Connect a pool cleaner to its hose with a pipe that turns freely, so that the hose doesn't twist. Stations s run up the pipe's axis from the cleaner's datum.

- Hose: female cuff, 38.1 mm bore, pushed on by hand; the pipe ends at s = 495.
- Thrust washer: face at s = 279, 48.6 mm across, with a 43 mm bore that the tail passes through. Suction of 0.3 bar draws the pipe onto it.
- Hand nut: 44 mm hole, s = 283 to 288; its inner face at 283 holds the pipe in. The room under that face is 49.8 mm across. The nut slides on from the hose end.
- Lower bearing: 42.7 mm bore, open down to s = 226.5.
- Inner pipe: 30 mm outside, ends at s = 485. The gap round it must pass pressure freely.
- The inner pipe's locking tabs, 41 mm across, end at s = 226 and must not rise by 3 mm in use.

The hose lifts the cleaner with 50 N along the pipe. Chlorinated water, sun, 30,000 pieces a year.

50 N is a light pull; the fits decide the shape. The pipe is polycarbonate, injection moulded between four slides round one long core. Two halves would catch on the spiral ribs, by up to 0.4 mm beside the parting line. The core needs a taper, so the bore narrows from 38.6 mm at the tail to 33.8 at the hose. At the inner pipe's end that still leaves a 2 mm gap, or 200 mm².

A flange 49.2 mm across and 3.5 mm thick runs between washer and nut with 0.5 mm of end play. It meets the nut over about 340 mm², so the lift gives 0.15 MPa. The journal above it is 43.7 mm and the tail 42.4 mm, each with 0.15 mm of radial play.

The tail ends 0.5 mm above the locking tabs and overlaps them, so they can't rise out of place.

The last 40 mm taper from 37.2 to 39.8 mm, and the cuff tightens as it is pushed on. Nothing above the flange exceeds the nut's 44 mm hole, including four spiral ribs 0.45 mm high.

The part in build123d (millimetres):

```python
"""Outer pipe. It swivels in two bearings 60 mm apart: its tail in the lower bearing, and its journal in the nut."""

import math
from build123d import *

TAB_S = 218
TAB_L = 8
PIPE_FROM = TAB_S + TAB_L + 0.5  # the outer pipe's tail ends just over the tabs, and locks them in their recesses
PIPE_FLANGE_S = 279
PIPE_FLANGE_R = 24.6
PIPE_FLANGE_T = 3.5
JOURNAL_PLAY = 0.15
PIPE_R, PIPE_TOP_R, PIPE_BORE_R = 21.2, 20.8, (19.3, 16.9)
CONE_FROM, CONE_R, PIPE_TO = 431, 21.5, 495
CUFF_L, CUFF_D = 40, (37.2, 39.8)  # the taper for the cuff of a 38 mm (1 1/2 inch) sectional pool hose, whose bore is 38.1
SPIRALS = 4
SPIRAL_LEAD = 136
SPIRAL_FROM = 291
SPIRAL_R = 1.6
SPIRAL_H = 0.45
NUT_TO = 288
NUT_HOLE_R = 22


def turned(*points):
    """A solid of revolution about z from (radius, height) corners."""
    with BuildPart() as part:
        with BuildSketch(Plane.XZ):
            Polygon(*points, align=None)
        revolve(axis=Axis.Z)
    return part.part


def outer_pipe_bore():
    return turned((0, PIPE_FROM), (PIPE_BORE_R[0], PIPE_FROM), (PIPE_BORE_R[1], PIPE_TO), (0, PIPE_TO))


flange, journal = PIPE_FLANGE_S + PIPE_FLANGE_T, NUT_HOLE_R - JOURNAL_PLAY
tip, cuff = (d / 2 for d in CUFF_D)
length, sunk = CONE_FROM + 1 - SPIRAL_FROM, SPIRAL_R - SPIRAL_H
with BuildPart() as spiral:
    path = Edge.make_helix(SPIRAL_LEAD, length, PIPE_R - sunk, (0, 0, SPIRAL_FROM), angle=-math.degrees(math.atan((PIPE_R - PIPE_TOP_R) / length)), lefthand=True)
    with BuildSketch(Plane(path @ 0, z_dir=path % 0)):
        Circle(SPIRAL_R)
    sweep(path=path, is_frenet=True)
with BuildPart() as pipe:
    add(turned((0, PIPE_FROM), (PIPE_R - 0.3, PIPE_FROM), (PIPE_R, PIPE_FROM + 0.6), (PIPE_R, PIPE_FLANGE_S), (PIPE_FLANGE_R, PIPE_FLANGE_S), (PIPE_FLANGE_R, flange),
               (journal, flange), (journal, NUT_TO), (PIPE_R, NUT_TO + 0.5), (PIPE_TOP_R, CONE_FROM - 0.3), (CONE_R, CONE_FROM), (cuff, PIPE_TO - CUFF_L),
               (tip, PIPE_TO - 0.5), (tip - 0.4, PIPE_TO), (0, PIPE_TO)))
    with PolarLocations(0, SPIRALS, start_angle=45):
        add(spiral.part)
    add(outer_pipe_bore(), mode=Mode.SUBTRACT)

result = pipe.part
```
